- Holds a sheet-metal box on an 8 mm rod, so that it can be slid, turned and clamped.
- Datum: the rod's axis at the bracket's mid-height; x sideways, y along the rod. The box's face, 75 mm high with a 1.5 mm wall, is 40 mm behind the axis.
- From inside the box come M5 × 10 screws at (0, 25), (30, 14) and (30, -14), and 3 mm pins locate the bracket at (-12, 25) and (38, 0).
- Two grooved straps press the rod from the front, each with two M5 screws at x = ±10.5, y = ±15. The screws reach 7.5 mm behind the rod's axis.
- A collar on the rod, 16 mm across and 10 mm high, carries the box's weight. Its top is at y = -21.5.
- The box weighs 0.9 kg, centred 126 mm to the side.
- Five a year, indoors.

The box hangs 126 mm out, which alone is 1.1 N m on the rod. A long groove takes that better than a narrow clamp, so the bracket is 63 mm high and the rod lies in it above the collar.

The front face stops 0.5 mm short of the rod's axis. The straps do the same on their side, so a 1 mm gap stays open and the screws really squeeze the rod.

A notch at the foot, 10 mm high, forms a ledge that stands on the collar. The box keeps its height when the straps are slack.

Most of the 39.5 mm depth is only distance, so I mill a pocket 28 mm deep from the box's side. It leaves 3.5 mm side walls and 11.5 mm for the strap screws' threads. The top stays solid for one box screw and one pin. The others sit in an 8 mm flange that spreads towards the overhang.

Aluminium keeps it light, and five pieces suit the mill.

CAD program (CadQuery, mm):

```python
"""Clamp bracket. Z = 0 lies on the box."""

import cadquery as cq

PRESS = 0.02
ROD_D = 8
SEAT_D = 16
SEAT_H = 10
BOX_FRONT = 40
BRACKET_W, BRACKET_H, FLANGE_T, FLANGE_X, CLAMP_GAP = 38, 63, 8, 14, 1
BRACKET_DEEP = BOX_FRONT - CLAMP_GAP / 2
BRACKET_SCREWS, BRACKET_THREAD = ((0, 25), (30, 14), (30, -14)), 10.5  # from inside the box
BRACKET_PINS = ((-12, 25), (38, 0))
BRACKET_PIN_IN = 8
POCKET_W, POCKET_ENDS, POCKET_DEPTH, POCKET_R = 31, (-27, 18.5), 28, 5.5
LEDGE_FLOOR = BOX_FRONT - SEAT_D / 2 - 0.5  # the bracket stands on the memory collar with a ledge
STRAP_Z = 15
STRAP_SCREW = 10.5
PIN_D = 3
PITCH = {3: 0.5, 4: 0.7, 5: 0.8, 6: 1, 8: 1.25}
CORE = {3: 2.5, 4: 3.3, 5: 4.2, 6: 5, 8: 6.8}


def drill(points, d, depth):
    return cq.Workplane("XY").pushPoints(points).circle(d / 2).extrude(depth)


def tap_blind(points, size, depth):
    return drill(points, size, depth).union(drill(points, CORE[size], depth + 3 * PITCH[size]))


flange = (
    cq.Workplane("XY")
    .moveTo(FLANGE_X, -BRACKET_H / 2)
    .threePointArc((FLANGE_X + BRACKET_H / 2, 0), (FLANGE_X, BRACKET_H / 2))
    .lineTo(-BRACKET_W / 2, BRACKET_H / 2)
    .lineTo(-BRACKET_W / 2, -BRACKET_H / 2)
    .close()
    .extrude(FLANGE_T)
    .edges("|Z and <X")
    .fillet(6)
)

body = (
    cq.Workplane("XY", origin=(0, 0, FLANGE_T))
    .rect(BRACKET_W, BRACKET_H)
    .extrude(BRACKET_DEEP - FLANGE_T)
    .edges("|Z")
    .fillet(6)
)

pocket = (
    cq.Workplane("XY", origin=(0, sum(POCKET_ENDS) / 2, 0))
    .rect(POCKET_W, POCKET_ENDS[1] - POCKET_ENDS[0])
    .extrude(POCKET_DEPTH)
    .edges("|Z")
    .fillet(POCKET_R)
)

rod = (
    cq.Workplane("XZ", origin=(0, BRACKET_H / 2, BOX_FRONT))
    .circle(ROD_D / 2)
    .extrude(BRACKET_H)
)

strap_holes = (
    cq.Workplane("XY")
    .rarray(2 * STRAP_SCREW, 2 * STRAP_Z, 2, 2)
    .circle(2.5)
    .extrude(BOX_FRONT)
)

ledge = cq.Workplane("XY", origin=(0, -BRACKET_H / 2, LEDGE_FLOOR)).box(
    BRACKET_W, SEAT_H, SEAT_D, centered=(True, False, False)
)

result = (
    flange.union(body)
    .cut(pocket)
    .cut(rod)
    .cut(strap_holes)
    .cut(ledge)
    .cut(tap_blind(BRACKET_SCREWS, 5, BRACKET_THREAD))
    .cut(drill(BRACKET_PINS, PIN_D - PRESS, BRACKET_PIN_IN))
    .cut(drill(BRACKET_PINS, PIN_D - 0.2, BRACKET_PIN_IN + 1.5))
)
```
